- Bottom of a folding toy drone's body. It carries the battery and rear arms, and rests on the ground at the tail. Datum: ground Z 0, centreline X 0, nose toward −Y; mm.
- Rear arm eyes: 5.6 bore, 13 across, Z 16.1 to 23.1, at (±22.5, 26). They swing 114° and must click at both ends; their rims are notched.
- Canopy: screw bosses above those pivots, ending at Z 23.25, and above (±12.5, −45.2). A deck lies between, underside Z 32.3. Behind Y 6 the canopy's lower edge is at Z 24.
- Battery: 26.6 wide, underside Z 19.6, slides in from the tail to Y −28.5. It has a 1 mm key below, at X −8, and a latch that must hold it in: the barb is 8 wide and reaches down to Z 18.6 at Y 35.05.
- Camera bracket on the front at Y −51: screw pilots at X ±6 and 2 mm pegs at X ±14, all at Z 24.2. A flat cable passes.
- A 20 x 46.5 circuit board goes in from below, on a cover that also bears a small camera ahead of it. Two 1.4 mm screws hold the cover, at (0, −45.5) and (0, 23.5).
- A 0.8 mm aerial, 31 long, lies across the nose at Y −49.2, Z 13.
- Each rotor lifts 0.43 N, 72.5 from its pivot. Drops from 1.5 m.
- 200,000 a year.

One piece has to locate arms, battery and camera, so I mould it in ABS, which is tough and springy enough for the clicks. It is a tub with 1 mm walls, its floor at Z 10, and a sill on each flank for the rear arms.

A 5.4 mm post rises from each sill through the arm's eye. The canopy's screw passes up through it, so the post is held at both ends.

Beside each post stands a leaf 1.15 thick, 6.4 wide and 9.5 high. The eye's rim pushes its tooth back 0.6 mm, which takes an estimated 5 to 7 N. A window in the floor lets the mould reach the tooth's underside.

The battery slides on rails at Z 19.5, and a groove in the mouth passes its key. The latch's barb catches 0.65 mm behind the tail wall, whose edge in the mouth is at Z 19.25. A 21.2 x 62.7 mm hatch admits the circuit board. Two feet reach the ground at the tail. Only the holes in the front wall need a slide in the mould.

CAD program (FreeCAD, mm):

```python
"""Lower shell."""

import math
import FreeCAD as App
import Part
from FreeCAD import Vector

DRAFT, SHUT_OFF = 1.0, 3.2
WALL = 1.0
SIDES = (1, -1)
REAR = dict(pivot=(22.5, 26), heading=30, z=13.7, length=72.5, offset=1.2, flare=-60,
            leaf=150, leaf_root=11.3)  # the detent's leaf
BEAM_HALF = 5.4
EYE_R, EYE_Z0, EYE_Z1 = 6.5, 2.4, 9.4
RIM = [(45, 24), (6, 24), (4.5, 33.6), (-16, 33.6), (-17.5, 42.6), (-30, 42.6), (-50.5, 41), (-52, 38.4), (-67, 38.4), (-69.5, 41.1), (-90, 41.1)]
TUB_HALF, TUB_FRONT, TUB_TAIL, TUB_FLOOR, TUB_TOP, TUB_EDGE = 19, -51, 36.6, 10, 32.3, 2.5
SILL = [(10, 19.6), (28.8, 19.6, 5.5), (28.8, 31, 4), (25.5, 36.4, 2), (10, 36.4)]
TILT_AT = (0, -68, 17)
BRACKET_SCREW = (6, 7.2)
BRACKET_PEG_X = 14
POST_D = 5.4
EYE_HUB = 7.4
LEAF, TOOTH_H, TOOTH_LIFT = (1.15, 6.4, 9.5), 1.8, 0.6  # thickness, width, height; how far the rim pushes it back
STOP_H = 2.8
BIG_CLEAR = 2
SMALL_PILOT = 1.1
TOWER_AT = (12.5, -45.2)
FOOT_AT = (7, 30.5)
BAY_HALF, BAY_FLOOR, RAIL_X, KEY_X, KEY = 13.55, 19.5, 11.6, -8, 1  # a key under the cartridge refuses it upside down
PACK_Z = (19.6, 31.1)
LATCH_UNDER = PACK_Z[0] - 0.2
BOARD_SCREWS = [(12.2, -17.5), (-12.2, 1)]
HATCH_HALF = 10.6
HATCH_Y = (-42.6, 20.1)
BELLY_SCREW_Y = (-45.5, 23.5)
AERIAL_D = 0.8
WIFI_AERIAL_AT = (-49.22, 13)
AERIAL_SADDLE_X = 7

XY = App.Placement()
XZ = App.Placement(Vector(), App.Rotation(Vector(1, 0, 0), 90))
YZ = App.Placement(Vector(), App.Rotation(Vector(1, 1, 1), 120))


def rect(x0, x1, y0, y1, r=0):
    return [(x0, y0, r), (x1, y0, r), (x1, y1, r), (x0, y1, r)]


def figure(outline, inset=0.0):
    """A closed wire in XY through corners (x, y) or (x, y, radius), with every side moved in by inset."""
    if sum(a[0] * b[1] - a[1] * b[0] for a, b in zip(outline, [*outline[1:], outline[0]])) < 0:
        outline = outline[::-1]
    spots, runs = [Vector(p[0], p[1], 0) for p in outline], []
    for k, spot in enumerate(spots):
        come, go = (spot - spots[k - 1]).normalize(), (spots[(k + 1) % len(spots)] - spot).normalize()
        turn = math.atan2(come.cross(go).z, come.dot(go))
        p = spot + Vector(-come.y - go.y, come.x + go.x, 0) * (inset / (1 + come.dot(go)))
        r = outline[k][2] if len(outline[k]) > 2 else 0
        r = max(r - math.copysign(1, turn) * inset, 0.3) if r else 0
        reach = r * math.tan(abs(turn) / 2)
        runs.append((p - come * reach, p + (go - come).normalize() * (r / math.cos(turn / 2) - r), p + go * reach) if r else (p,))
    edges = []
    for run, after in zip(runs, [*runs[1:], runs[0]]):
        if len(run) > 1:
            edges.append(Part.Arc(*run).toShape())
        edges.append(Part.LineSegment(run[-1], after[0]).toShape())
    return Part.Wire(edges)


def prism(outline, wide, narrow, draft=DRAFT, inset=0.0, on=XY):
    """An outline drawn at the height wide and extruded to the height narrow, with draft."""
    h = abs(narrow - wide)
    if draft:
        base = figure(outline, inset).translated(Vector(0, 0, wide))
        end = figure(outline, inset + h * math.tan(math.radians(draft))).translated(Vector(0, 0, narrow))
        solid = Part.makeLoft([base, end], True, True)
    else:
        base = figure(outline, inset).translated(Vector(0, 0, min(wide, narrow)))
        solid = Part.Face(base).extrude(Vector(0, 0, h))
    return solid.transformed(on.toMatrix())


def across(profile, half=60):
    """A profile in (y, z), extruded across the whole drone."""
    return prism(profile, -half, half, 0, on=YZ)


def pin(at, d, wide, narrow, draft=0.6, on=XY):
    """A round boss or hole, d across at the height wide."""
    h, base, way = abs(narrow - wide), Vector(at[0], at[1], wide), Vector(0, 0, math.copysign(1, narrow - wide))
    if draft:
        solid = Part.makeCone(d / 2, d / 2 - h * math.tan(math.radians(draft)), h, base, way)
    else:
        solid = Part.makeCylinder(d / 2, h, base, way)
    return solid.transformed(on.toMatrix())


def boss(at, d, end, root):
    """A round boss or hole, d across at its narrow end."""
    return pin(at, d + 2 * abs(root - end) * math.tan(math.radians(0.6)), root, end)


def rib(x0, x1, y0, y1, end, root, draft=0.55):
    """A rib or slot with these sizes at its narrow end."""
    grow = abs(root - end) * math.tan(math.radians(draft))
    low, high = (grow, 0) if root < end else (0, grow)
    wedge = Part.makeWedge(x0 - low, min(root, end), -y1 - low, -y1 - high, x0 - high,
                           x1 + low, max(root, end), -y0 + low, -y0 + high, x1 + high)
    return wedge.transformed(XZ.toMatrix())


def block(x0, x1, y0, y1, z0, z1):
    return Part.makeBox(x1 - x0, y1 - y0, z1 - z0, Vector(x0, y0, z0))


def turned(at, profile, angle=360):
    """A profile in (r, z), revolved about the upright axis through at."""
    face = Part.Face(Part.makePolygon([Vector(at[0] + r, at[1], z) for r, z in [*profile, profile[0]]]))
    return face.revolve(Vector(at[0], at[1], 0), Vector(0, 0, 1), angle)


def one(shape):
    return max(shape.Solids, key=lambda s: s.Volume)


def pair(solid):
    return [solid, solid.mirror(Vector(0, 0, 0), Vector(1, 0, 0))]


def pivot_of(arm):
    return -arm["length"], arm["offset"]


def beam_outline(arm):
    (u, v), h = pivot_of(arm), BEAM_HALF
    return [(-3.5, -8.6), (-12, -h, 12), (arm["flare"], -h, 20), (u + 1.2, v - EYE_R + 0.2), (u + 2.2, v + EYE_R - 0.5), (arm["flare"] - 4, h, 14), (-12, h, 12), (-3.5, 8.6)]


def tub_body(depth):
    """The lower shell with the two sills that the rear arms turn on."""
    hull_z, sill_z = TUB_FLOOR + depth, TUB_FLOOR + 0.6 + depth
    hull = prism(rect(-TUB_HALF, TUB_HALF, TUB_FRONT, TUB_TAIL, 3), TUB_TOP + 1, hull_z, inset=depth)
    hull = hull.makeFillet(TUB_EDGE - depth, [e for e in hull.Edges if e.CenterOfMass.z < hull_z + 0.01])
    sill = prism(SILL, REAR["z"] + EYE_Z0 - 0.15 + 3 * bool(depth), sill_z, inset=depth)
    sill = sill.makeFillet(1.4 - depth, [e for e in sill.Edges if e.CenterOfMass.z < sill_z + 0.01])
    return one(hull.multiFuse(pair(sill)))


def vee(tip, back, half):
    """A tooth or notch on the x axis, with 45 degree flanks and a round tip."""
    corner = tip - 0.3 * (math.sqrt(2) - 1)
    return [(back, -half), (corner + half, -half), (corner, 0, 0.3), (corner + half, half), (back, half)]


def rim_radius(z):
    return EYE_R + 0.05 - (z + 1) * math.tan(math.radians(0.6))


def track_top(arm):
    """How high on the eye the detent's tooth rides."""
    return arm["leaf_root"] + LEAF[2] - arm["z"]


def tooth_tip(arm):
    return rim_radius(track_top(arm)) - TOOTH_LIFT


def seen_from_body(arm, point):
    """Where a point, given about the pivot of the left arm, lies in the body when the arm is open."""
    p = App.Rotation(Vector(0, 0, 1), arm["heading"]).multVec(Vector(point.x, -point.y, 0))
    return arm["pivot"][0] + p.x, arm["pivot"][1] + p.y


def leaf_place(arm):
    """At the foot of the left leaf, on the arm's pivot, with +X toward the leaf."""
    return App.Placement(Vector(*arm["pivot"], arm["leaf_root"]), App.Rotation(Vector(0, 0, 1), arm["leaf"]))


def leaf_face(arm):
    return tooth_tip(arm) + TOOTH_LIFT + 0.4


def detent_leaf(arm):
    (thick, wide, high), face = LEAF, leaf_face(arm)
    tooth = prism(vee(tooth_tip(arm), face + 0.5, 1.15), high - TOOTH_H, high, 0)
    leaf = rib(face, face + thick, -wide / 2, wide / 2, high, -0.6)
    return one(leaf.fuse(tooth)).transformed(leaf_place(arm).toMatrix())


def tooth_window(arm):
    """The mould reaches up through it to the tooth's underside."""
    face, top, place = leaf_face(arm), LEAF[2] - TOOTH_H, leaf_place(arm)
    rows = ((-2.5, face - 1.75, face + 0.09, 1.8, 1.3), (top, face - 1.15, face - 0.01, 1.2, 0.7))
    outlines = [figure([(x0, -half, r), (x1, -half), (x1, half), (x0, half, r)]).translated(Vector(0, 0, z)) for z, x0, x1, half, r in rows]
    return Part.makeLoft([outline.transformed(place.toMatrix()) for outline in outlines], True, True)


def open_stop(arm, reach, wall, root):
    """The wedge between the open arm's flank and the wall at that y. Folded, the rear arm rests against the camera bracket."""
    near, far = (Vector(*beam_outline(arm)[k][:2], 0) - Vector(*pivot_of(arm), 0) for k in (3, 2))
    way, low = (far - near).normalize(), arm["z"] + EYE_Z0
    a, b = (seen_from_body(arm, near + way * s + Vector(-way.y, way.x, 0) * 0.03) for s in (2, reach))
    return prism([a, b, (b[0] - 0.6, wall), (a[0] - 2.4, wall)], root, low + STOP_H, 0.55, (root - low) * math.tan(math.radians(0.55)))


def front_wall_holes():
    """For the camera bracket's screws and pegs, and for the camera's ribbon."""
    z = TILT_AT[2] + BRACKET_SCREW[1]
    holes = [pin((side * x, z), d, 80, -TUB_FRONT - 1.6, 0, XZ) for x, d in ((BRACKET_SCREW[0], BIG_CLEAR), (BRACKET_PEG_X, 2.15)) for side in SIDES]
    return [*holes, prism(rect(-7, 7, 16.5, 19.5, 0.5), 80, -TUB_FRONT - 1.6, 0, on=XZ)]


def above_tub():
    """All that lies above the lower shell's rim: it steps down under the canopy's skirt and is open round the rear arms."""
    sill, rim = REAR["z"] + EYE_Z0 - 0.15, RIM[0][1] - 0.05
    top = across([(-90, TUB_TOP), (RIM[2][0] + 0.1, TUB_TOP), (RIM[1][0] - 0.1, rim), (90, rim), (90, 70), (-90, 70)])
    mouth = [rib(-BAY_HALF, BAY_HALF, 30, 70, LATCH_UNDER - 0.15, 26, draft=SHUT_OFF), rib(KEY_X - KEY + 0.1, KEY_X + KEY - 0.1, 33, 70, BAY_FLOOR - KEY - 0.1, 21, draft=SHUT_OFF)]
    arms = [rib(x0, x1, 16.5, 70, sill - 0.05, 26, draft=SHUT_OFF) for x0, x1 in ((15.7, 70), (-70, -15.7))]
    return one(top.multiFuse(arms + mouth))


def make_lower_shell():
    floor, eye_low, eye_high = TUB_FLOOR + WALL / 2, REAR["z"] + EYE_Z0 - 0.1, REAR["z"] + EYE_Z1 + 0.15
    (px, py), piers = REAR["pivot"], [y for _, y in BOARD_SCREWS]  # in line with the screws of a board on the deck; they guide the battery, and prop the deck when the power button on that board is pressed

    parts = [boss(TOWER_AT, 5.4, TUB_TOP, floor), boss(REAR["pivot"], EYE_HUB + 0.2, eye_low, floor), pin(REAR["pivot"], POST_D, eye_low - 1, eye_high)]
    parts.append(rib(RAIL_X - 0.45, RAIL_X + 0.45, piers[1] - 0.3, TUB_TAIL - 0.9, BAY_FLOOR, floor))
    parts += [rib(BAY_HALF + 0.1, TUB_HALF, y - 0.45, y + 0.45, TUB_TOP, floor) for y in piers]
    parts += [rib(RAIL_X - 0.3, TUB_HALF - 1.6, y - 0.4, y + 0.4, BAY_FLOOR - 0.1, floor) for y in piers]
    parts += [detent_leaf(REAR), open_stop(REAR, 6, 36.2, floor)]
    parts += [rib(BAY_HALF + 0.1, 14.7, py - 5.5, py - 0.5, eye_high - 0.3, floor), rib(14.6, 20.5, 34.7, 35.7, eye_high - 0.3, floor)]
    parts += [rib(px + 0.7, px + 1.7, py + 3, 35.5, eye_low - 0.1, floor), rib(0, px - 3, py - 2, py - 1.1, 15.2, floor), rib(0, RAIL_X, FOOT_AT[1] - 0.45, FOOT_AT[1] + 0.45, 14, floor)]
    parts.append(rib(AERIAL_SADDLE_X - 0.45, AERIAL_SADDLE_X + 0.45, TUB_FRONT, WIFI_AERIAL_AT[0] + 1, WIFI_AERIAL_AT[1] - AERIAL_D / 2, floor))
    fittings = parts[0].multiFuse(parts[1:])
    fittings = fittings.common(tub_body(WALL / 2).fuse(block(0, 40, 17.8, 40, 14, 40)))
    fittings = fittings.fuse(prism(rect(FOOT_AT[0] - 1.1, FOOT_AT[0] + 1.1, FOOT_AT[1] - 3.5, FOOT_AT[1] + 3.5, 1), floor, 0, 2))
    left, right = pair(fittings)
    fittings = left.fuse(right)
    fittings = fittings.multiFuse([boss((0, y), 3.2, 15, floor) for y in BELLY_SCREW_Y])

    shell = tub_body(0).cut(tub_body(WALL)).cut(above_tub())
    shell = shell.fuse(fittings)
    shell = shell.cut(pair(boss(TOWER_AT, 3.45, TUB_TOP - WALL, 9)) + pair(boss(REAR["pivot"], 3.35, eye_high - WALL, 9)))
    shell = shell.cut([hole for at in (TOWER_AT, REAR["pivot"]) for hole in pair(pin(at, BIG_CLEAR, 15, 40, 0))])
    shell = shell.cut(pair(turned(REAR["pivot"], [(POST_D / 2 - 0.45, eye_high + 0.05), (POST_D / 2 + 0.3, eye_high + 0.05), (POST_D / 2 + 0.3, eye_high - 0.7)])))
    shell = shell.cut([prism(rect(-HATCH_HALF, HATCH_HALF, *HATCH_Y, 2), 9, TUB_FLOOR + WALL + 0.2, 0), *(pin((0, y), SMALL_PILOT, 9, 14, 0) for y in BELLY_SCREW_Y)])
    shell = shell.cut(front_wall_holes() + pair(tooth_window(REAR)))
    return one(shell).removeSplitter()


result = make_lower_shell()
Part.show(result)
```
